- Joins two crank plates to the pivot shaft that lifts a mower's deck.
- Datum: the middle of the shaft.
- Shaft: 19.95 mm, carried by the chassis 134 mm either side of the middle. It must turn with the crank, held by a 6 mm cross pin, 30 mm long, 45 mm off the middle.
- Crank plates: 5 mm thick, welded on with their inner faces 10.5 mm either side of the middle.
- The lift frame's bosses turn on the same shaft; their inner ends are 99.5 mm from the middle.
- Load: 1.4 kN across the shaft, through the two plates, with the actuator at full force.
- Swings 10° each way, slowly. Damp and dusty. 4,000 a year.

On its own, the 20 mm shaft would take the crank's load in the middle of a 268 mm span: 700 N × 121 mm on 785 mm³, or 108 MPa, with the bending to match. So the hub is not a short collar but a tube that fills the room between the frame's bosses. It is 198 mm long and leaves 0.5 mm at each end. That also keeps the crank central.

I cut it from drawn S235 tube, 32 mm outside and 20 mm inside, which welds well to the plates. Its section of 2,730 mm³ brings the middle down to 31 MPa. Where the tube ends, the crank's load bends the bare shaft with only 700 × 35/785, again 31 MPa.

Welding pulls the bore in, so it is reamed to 20 mm afterwards, and the 6 mm pin hole is drilled then too. With a wall of 6 mm, the 30 mm pin stays inside the 32 mm tube.

The model, in build123d:

```python
"""Crank hub. Z runs along the bore from one end of the tube; the middle of the shaft lies at z = 99."""

from functools import cache
from build123d import *

PITCH = {3: 0.5, 4: 0.7, 5: 0.8, 6: 1, 8: 1.25, 12: 1.75, 16: 1.5}
FRAME_IN = 100


def outline(points):
    """A face in XY through (x, y) or (x, y, corner radius)."""
    face = Face(Wire.make_polygon([p[:2] for p in points]))
    for x, y, radius in (p for p in points if len(p) > 2):
        face = face.fillet_2d(radius, [face.vertices().sort_by_distance((x, y, 0))[0]])
    return face if face.normal_at().Z > 0 else Face(face.wrapped.Complemented())


def rod(start, way, length, d):
    return Solid.make_cylinder(d / 2, length, Plane(start, z_dir=way))


def stepped(rows, way, edge=0.5):
    """The (radius, z) of a shaft's (way 1) or a bore's (-1) steps, with every free edge chamfered."""
    points, z = [], 0
    for k, (d, end) in enumerate(rows):
        for at, other, lean in ((z, k - 1, 1), (end, k + 1, -1)):
            step = (d - rows[other][0]) * way if 0 <= other < len(rows) else 9
            points += [(d / 2 - way * edge, at), (d / 2, at + lean * edge)][::lean] if step > 2.5 * edge else [(d / 2, at)]
        z = end
    return points


def lathe_outline(outside, inside=(), taps=(), edge=0.5):
    """The half section of a turned piece along Z. outside, inside: (diameter, z where it ends), from z = 0;
    taps: (thread, depth) of a blind hole in the lower and the upper end, or None."""
    def hole(tap, z, way):
        if not tap:
            return [(0, z)]
        d, depth = tap
        core, deep = tap_drill(d) / 2, depth + 3 * PITCH[d]
        return [(d / 2, z), (d / 2, z + way * depth), (core, z + way * depth), (core, z + way * deep), (0, z + way * (deep + 0.6 * core))]

    low, high = taps or (None, None)
    back = stepped(inside, -1, edge)[::-1] if inside else hole(high, outside[-1][1], -1) + hole(low, 0, 1)[::-1]
    return outline(stepped(outside, 1, edge) + back)


def tap_drill(d):
    return round(d - PITCH[d] + 0.01, 1)


def turned(*sizes, **more):
    return Solid.revolve(Plane.XZ * lathe_outline(*sizes, **more), 360, Axis.Z)


AHEAD = (1, 0, 0)
CRANK_HUB = dict(outside=[(32, 2 * (FRAME_IN - 1))], inside=[(20, 2 * (FRAME_IN - 1))])
CROSS_PIN_Y = 45


@cache
def make_crank_hub():
    with BuildPart() as hub:
        add(turned(**CRANK_HUB))
        add(rod((-20, 0, FRAME_IN - 1 + CROSS_PIN_Y), AHEAD, 40, 6), mode=Mode.SUBTRACT)
    return hub.part


result = make_crank_hub()
```
